Design the shelf that carries the computer and router in a rover's sensor tower. Origin on the centre plane, y to the rear.

It rests on four 8 mm posts with M4 threads at x = ±82.5, y = -78 and 93, and is screwed down from above. The tower's walls leave it x = ±95. The computer, 0.95 kg, has M3 threads underneath at x = ±50, y = 24 and 84. The router, 0.19 kg, has two at x = ±35, y = -42, and a clip at its front edge takes an M3 screw at x = 0, y = -83. Behind y = 102 a sensor cable runs down.

Driving over bumps gives jolts of 7 g. The place is sheltered. Two hundred a year.

Everything bolts to one level, so a flat plate is enough: 2 mm 5052-H32, laser-cut, with no bends. It is 186 mm wide, which leaves 2 mm at each wall, and ends at y = 101, ahead of the cable. The front corners are cut back.

Three long slots take about 30 g out of it. The side slots stop at y = 81, so a band 20 mm wide remains between the rear posts, where the computer's weight goes.

At 7 g the computer weighs 65 N. If that band carried it all, each half would act 32.5 mm from its post: 1,060 N mm. Across the screw hole 11 mm³ remain, which gives 96 MPa, half of the sheet's yield.

The model, in FreeCAD:

```python
"""Middle shelf."""

import FreeCAD as App
import Part
from FreeCAD import Vector

ALU = 2
CLEAR = {3: 3.4, 4: 4.5, 5: 5.5, 6: 6.6}
MID_Z = 365
MID_OUTLINE = [(61, -112, 4), (93, -93, 4), (93, 101, 4)]
CLIP_SCREW = 9
POSTS = [(x, y) for y in (-78, 93) for x in (-82.5, 82.5)]
SIDE_SLOT = (75, 7.5, 167, 14)
UNITS = {
    "Computer": ((156, 86, 44), [(x, y) for x in (-50, 50) for y in (-30, 30)]),
    "Router": ((100, 64, 32), [(-35, 0), (35, 0)])}
UNIT_AT = {"Computer": Vector(0, 54, MID_Z), "Router": Vector(0, -42, MID_Z)}


def both(half):
    """A symmetric outline from its +x half."""
    return [*half, *[(-p[0], *p[1:]) for p in reversed(half)]]


def outline(points, thickness):
    """A polygonal plate; a point's third number is the radius of that corner."""
    corners = [Vector(x, y, 0) for x, y, _ in points]
    plate = Part.Face(Part.makePolygon(corners + corners[:1])).extrude(Vector(0, 0, thickness))
    for x, y, radius in points:
        middle = Vector(x, y, thickness / 2)
        edges = [e for e in plate.Edges if e.CenterOfMass.distanceToPoint(middle) < 0.001]
        plate = plate.makeFillet(radius, edges)
    return plate


def holes(places, diameter):
    return [Part.makeCylinder(diameter / 2, ALU, Vector(x, y, 0)) for x, y in places]


def slot(x, y, length, width, rotation=0):
    """A round-ended slot, given by its overall length."""
    r = width / 2
    end = length / 2
    c = end - r
    wire = Part.Wire([
        Part.LineSegment(Vector(-c, -r, 0), Vector(c, -r, 0)).toShape(),
        Part.Arc(Vector(c, -r, 0), Vector(end, 0, 0), Vector(c, r, 0)).toShape(),
        Part.LineSegment(Vector(c, r, 0), Vector(-c, r, 0)).toShape(),
        Part.Arc(Vector(-c, r, 0), Vector(-end, 0, 0), Vector(-c, -r, 0)).toShape()])
    solid = Part.Face(wire).extrude(Vector(0, 0, ALU))
    solid.Placement = App.Placement(Vector(x, y, 0), App.Rotation(Vector(0, 0, 1), rotation))
    return solid


def unit_screws(*names):
    return [(UNIT_AT[name].x + x, UNIT_AT[name].y + y) for name in names for x, y in UNITS[name][1]]


CLIP_AT = UNIT_AT["Router"] - Vector(0, UNITS["Router"][0][1] / 2, 0)

cuts = holes(POSTS, CLEAR[4])
cuts += holes([*unit_screws("Computer", "Router"), (0, CLIP_AT.y - CLIP_SCREW)], CLEAR[3])
cuts.append(slot(0, -95, 116, 16))
cuts += [slot(x, y, 146, SIDE_SLOT[3], rotation=90) for x, y in both([(SIDE_SLOT[0], 8)])]

shelf = outline(both(MID_OUTLINE), ALU).cut(cuts)

result = shelf
Part.show(result)
```
